- Function: hold one end of a swinging wire handle on the end wall of a freezer rack.
- Datum: the wall's outer face, level with the handle's pivot.
- The wall is 1 mm sheet with a 3.2 mm hole, 3 mm above the pivot. The post is joined there from inside.
- Behind the wall, a shelf's upper face lies 1.1 mm below the pivot. Plates slide along the wall's inner face and may rub anything that stands out; 6.3 mm is free at most.
- The handle's 4 mm wire runs level, 3.3 mm off the wall. Its leg stands 9.5 mm to one side of the post's centre, after a bend of 6 mm radius. The wire ends 5.5 mm past the centre on the other side.
- Pull: 100 N outward at the pivot.
- -80 to 121 °C, handled in gloves.
- 4,000 a year.

The post is milled from 304 flat bar and cross drilled, which suits a small solid block with a stud in one piece.

The body is 9 mm wide, 11 mm high and 6.8 mm deep. A 4.5 mm hole lets the 4 mm wire swing freely. Slopes of 45° take off the outer corners that would catch a glove, and at least 1 mm of steel remains around the hole.

The 3 mm stud sits 3 mm above the pivot, because level with it the stud would run into the shelf. That offset makes the post pry about its upper edge: 100 × 5.5 / 2.5 = 220 N on the stud, or 31 MPa over its section.

The stud is 2.3 mm long, so it stands 1.3 mm inside the wall, enough for a weld all round. Its end is chamfered 1 mm to let a plate slide past.

The part in CadQuery (millimetres):

```python
"""Handle post. Its back lies on x = 0, the pivot level with z = 0."""

import cadquery as cq

END_SHEET = 1
HANDLE_WIRE = 4
POST_WIDTH, POST_HEIGHT, POST_OUT, POST_SLOPE = 9, 11, 6.8, 4.3
PIVOT_OUT, PIVOT_HOLE = 3.3, HANDLE_WIRE + 0.5
STUD_D = 3
STUD_UP = 3
STUD_LENGTH, STUD_CHAMFER = END_SHEET + 1.3, 1

post = (
    cq.Workplane("XY")
    .box(POST_OUT, POST_WIDTH, POST_HEIGHT, centered=(False, True, True))
    .edges("|Y and >X")
    .chamfer(POST_SLOPE)
)
pivot = (
    cq.Workplane("XZ")
    .center(PIVOT_OUT, 0)
    .circle(PIVOT_HOLE / 2)
    .extrude(POST_WIDTH, both=True)
)
stud = (
    cq.Workplane("YZ")
    .center(0, STUD_UP)
    .circle(STUD_D / 2)
    .extrude(-STUD_LENGTH)
    .faces("<X")
    .edges()
    .chamfer(STUD_CHAMFER)
)

result = post.cut(pivot).union(stud)
```
